Each contact chamber of our switch has a window in its side wall, through which arc gas escapes. This part fills the window, keeps fingers out and backs the contact spring. 80,000 a year.

Distances x run outward from the switch axis; y runs along the wall from the window's middle. The chamber is 6.8 deep and drops open at the front for assembly.

- Wall: x = 21.3 to 24. Window: y = ±4, full depth.
- Two ridges on the chamber's floor, 1.4 high, at x = 19.3 to 20.15 and y = 3.5 to 5.1 either side.
- The piece that closes the front hangs a lip 1.5 into the window, at x = 23.2 to 23.9.
- Spring: 4.4 outside, its outer end at x = 22.3, pushing outward with up to 7.4 N.
- Moving parts come out to x = 18.0.

Hot gas passes at every break.

The spring pushes this piece out of the window, so it must bear on the wall from inside. Flanges reach to y = ±5.1 behind the wall, and the floor ridges keep them from sliding back in. No snap or screw is needed: it drops in from the front, and the next piece shuts it in.

Hot gas calls for PBT-GF30 V0. It is moulded along the spring's axis, which also draws the cup.

The cup starts at x = 18.5, clear of the moving parts by 0.5, and ends at 22.3, where the spring sits. It is 4.8 wide at its mouth for the 4.4 spring, and narrows by 1 degree of draft a side. Its side walls are 0.9 at their thinnest.

In the window the part is 7.7 wide, which leaves 0.15 a side for gas. Flanges that bear on the wall over their full height would shut both gaps, and leave gas only the 0.1 of play at the floor and at the front. So each flange has a groove 4 high and 0.3 deep across the middle of its outer face, from its end to the 7.7 width; the flange still bears on the wall above and below it, over 1.3 each. The part's outer face lies at 23.9, just inside the wall, and steps back to 23.1 under the neighbour's lip.

The part in CadQuery (millimetres):

```python
"""Spring seat. Dark insert that shuts a side window; its cup holds the contact spring, and its flanges bear on the wall.

Here x runs outward from the cup's floor, 22.3 from the switch axis, and z toward the front from the chamber's mid-depth.
"""

import math
import cadquery as cq

FULL_DRAFT = 1
PLAY = 0.1
HALF_W = 24
ROOM = 6.8  # depth of the chamber
WINDOW_Y, LIP_X, LIP = 4, 23.2, 1.5
CHAMBER_X = 21.3
STRIP = 1.2
CONTACT_X = 11
TIP_H = 0.8
GAP = 3
BRIDGE_X = CONTACT_X + STRIP / 2 + 2 * TIP_H + GAP
CUP_X, SEAT_X, SEAT_FLANGE_X, SEAT_FLANGE_Y = 18.5, 22.3, 20.3, 5.1
GROOVE_H, GROOVE_DEPTH = 4, 0.3  # way of the gas between flange and wall
CONTACT_SPRING = {"wire": 0.45, "outer": 4.4, "active_coils": 6.5, "free_length": 12, "fitted_length": SEAT_X - BRIDGE_X - STRIP}  # 2.1 N a contact


def block(x0, x1, half_y, z0, z1):
    """Makes a block that is symmetric about the axis."""
    return cq.Workplane("XY", origin=(x0, 0, z0)).box(x1 - x0, 2 * half_y, z1 - z0, centered=(False, True, False))


half_z = ROOM / 2 - PLAY
cup_depth = SEAT_X - CUP_X
cup_radius = CONTACT_SPRING["outer"] / 2 + 2 * PLAY

cup = cq.Workplane(
    obj=cq.Solid.makeCone(
        cup_radius,
        cup_radius - cup_depth * math.tan(math.radians(FULL_DRAFT)),
        cup_depth,
        pnt=cq.Vector(-cup_depth, 0, 0),
        dir=cq.Vector(1, 0, 0),
    )
)

# Cut from the flanges alone, before they join the body
groove = block(CHAMBER_X - PLAY / 2 - GROOVE_DEPTH - SEAT_X, 0, SEAT_FLANGE_Y + 1, -GROOVE_H / 2, GROOVE_H / 2)

seat = (
    block(CUP_X - SEAT_X, 0, ROOM / 2 - PLAY, -half_z, half_z)
    .union(block(SEAT_FLANGE_X - SEAT_X, LIP_X - PLAY - SEAT_X, WINDOW_Y - 1.5 * PLAY, -half_z, half_z))
    .union(block(SEAT_FLANGE_X - SEAT_X, CHAMBER_X - PLAY / 2 - SEAT_X, SEAT_FLANGE_Y, -half_z, half_z).cut(groove))
    .union(block(0, HALF_W - PLAY - SEAT_X, WINDOW_Y - 1.5 * PLAY, -half_z, half_z - LIP))
    .cut(cup)
)

result = seat
```
